Each end of a drone's aileron turns on a 2 mm steel pin, and this block anchors that pin in the wing; 160 a year, one design for inner and outer ends on both sides. Taking the hinge line as datum, the lower skin's inside is flat, 5.2 mm below. The upper skin's inside slopes, bulging upward by 0.2 to 0.3 mm midway, from 7.3 mm above at the aileron's inner end, or 6.3 mm at its outer end, 8 mm ahead of the line, to about 0.4 mm below, 24 mm behind it. A plywood wall stands 8 mm ahead. The aileron begins 0.6 mm from the block's face and bears on the pin over the next 3 mm, with up to 16 N across it. The pin has an m6 tolerance and must stay put in its seat without a fastener; a screw head in the aileron, 0.5 mm beyond the pin's free end, is only a backstop.

I fill the wedge between the skins with a solid block of sintered PA12: 32 mm from front to back, 11 mm high at the wall and 4.5 mm at the rear. It keeps 0.15 mm to the lower skin for glue, and its broad flat underside and front face bond it to skin and wall. One height for both ends leaves a gap under the upper skin of up to 0.7 mm at the outer end and 1.4 mm at the inner, so I don't count on a bond there.

The block is 16 mm wide, with a blind seat, printed at 1.8 mm and 7 mm deep, in each side face. Only one seat is used at a time, but with both of them the same piece fits either end of the aileron on either wing.

The load acts about 2.1 mm outside the face, so it also tips the pin. The pressure at the mouth is 16 / (2 × 7) × 5.8 = 7 MPa, low for this nylon. Printed holes aren't accurate enough for a press fit, so the seats are reamed. At 2 mm they wouldn't be sure to grip: an H7 reamer leaves 2.000 to 2.010 mm, the pin measures 2.002 to 2.008 mm, and so it could be 0.008 mm loose. I therefore draw the seats at 1.8 mm and have them reamed to 1.98 mm, which leaves at least 0.01 mm of interference. A 0.3 mm lead-in, of which reaming leaves 0.2 mm, starts the pin straight.

CAD program (CadQuery, mm):

```python
"""Aileron hinge block."""

import cadquery as cq

BLOCK = ((-8, -5.05), (24, -5.05), (24, -0.6), (-8, 5.9))
HINGE_BLOCK = 16
PIN_CORE = 1.8  # as printed; reamed to 1.98 for a press fit on the 2 mm m6 pin
PIN_SEAT = 7


def bore(body, side, d, depth, lead):
    """A flat-bottomed hole, with a lead-in chamfer at its mouth."""
    body = body.faces(side).workplane(origin=(0, 0, 0)).hole(d, depth)
    return body.faces(side).edges("%CIRCLE").chamfer(lead)


bearing = cq.Workplane("YZ").polyline(BLOCK).close().extrude(HINGE_BLOCK / 2, both=True)
for side in (">X", "<X"):
    bearing = bore(bearing, side, PIN_CORE, PIN_SEAT, 0.3)

result = bearing
```
